Technicians reach into the back of a laser cutter through two doors that drop open to level. Design the door's leaf.

Positions are from the middle of its lower edge, on the outer face.

- Opening: 704 x 339 mm, with an even gap of 2 mm.
- Pivot pins of 6 mm enter from both sides, 12 mm behind the face and 11 mm up. The posts that carry them are 702 mm apart.
- Shut, the door rests on a lip 21 mm behind its face.
- A flush latch needs a cut-out of 84 x 22 mm, centred 53 mm below the top edge.
- Two stays hold the open door, one inside each end. They pull with up to 150 N each, 90 mm above the pivots. Their M4 screws point outward and need room for their tips.
- 400 a year.

A flat sheet of this size would bow, and it would have nothing to carry a pivot. Folding all four edges back solves both, so the leaf is a shallow pan of 1.5 mm DC01, laser cut and folded, then powder coated.

The face is 700 x 335 mm, which leaves the 2 mm gap and 1 mm of play at each post. The folds are 21 mm deep, so their edges meet the lip as the face comes flush.

The end folds do the work of hinges. Each has a 6.6 mm hole for its pivot pin and, 90 mm higher, a 5.5 mm hole that clears the tip of the stay's screw. A bracket for each stay can be welded to the fold beside that hole, so the pull does not enter in the middle of the face. The folds stop 3.5 mm short of the corners, so they do not collide in the press brake. The latch needs only its 84 x 22 mm window.

The part in CadQuery (millimetres):

```python
"""Rear door."""

import cadquery as cq

T = 1.5  # skins and doors; sheet is bent on an inside radius of its thickness unless another is given
BEND = 2 * T
DOOR_DEPTH = 21
PIVOT = (12, 11)  # behind the face, above the lower edge
REAR_DOOR = (700, 335)
LATCH_CUT = (84, 22)
LATCH_DROP = 53
STAY_PINS = [(0, 90), (19, 160)]  # on the door and on the jamb: behind the pivot and above it
CLEAR = {3: 3.4, 4: 4.5, 5: 5.5, 6: 6.6, 8: 9}


def channel(plane, width, length, z):
    """The door's face with a flange bent back along two opposite edges."""
    w = width / 2
    return (
        cq.Workplane(plane, origin=(0, 0, z))
        .moveTo(-w, DOOR_DEPTH)
        .lineTo(-w, BEND)
        .tangentArcPoint((BEND - w, 0), relative=False)
        .lineTo(w - BEND, 0)
        .tangentArcPoint((w, BEND), relative=False)
        .lineTo(w, DOOR_DEPTH)
        .lineTo(w - T, DOOR_DEPTH)
        .lineTo(w - T, BEND)
        .tangentArcPoint((w - BEND, T), relative=False)
        .lineTo(BEND - w, T)
        .tangentArcPoint((T - w, BEND), relative=False)
        .lineTo(T - w, DOOR_DEPTH)
        .close()
        .extrude(length / 2, both=True)
    )


def door(size, latches, drop=LATCH_DROP):
    half, height = size[0] / 2, size[1]
    short = BEND + 0.5
    leaf = (
        cq.Workplane("XY", origin=(0, T / 2, height / 2))
        .box(2 * (half - BEND), T, height - 2 * BEND)
        .union(channel("ZY", height, 2 * (half - short), height / 2))
        .union(channel("XY", 2 * half, height - 2 * short, height / 2))
    )
    latch_cuts = (
        cq.Workplane("XZ")
        .pushPoints([(x, height - drop) for x in latches])
        .rect(*LATCH_CUT)
        .extrude(2 * T, both=True)
    )
    # for the pivots, and room for the stay screws' tips
    pivots = cq.Workplane("YZ").center(*PIVOT).circle(CLEAR[6] / 2).extrude(half + 1, both=True)
    stays = (
        cq.Workplane("YZ")
        .center(PIVOT[0], PIVOT[1] + STAY_PINS[0][1])
        .circle(CLEAR[5] / 2)
        .extrude(half + 1, both=True)
    )
    return leaf.cut(latch_cuts).cut(pivots).cut(stays)


result = door(REAR_DOOR, (0,))
```
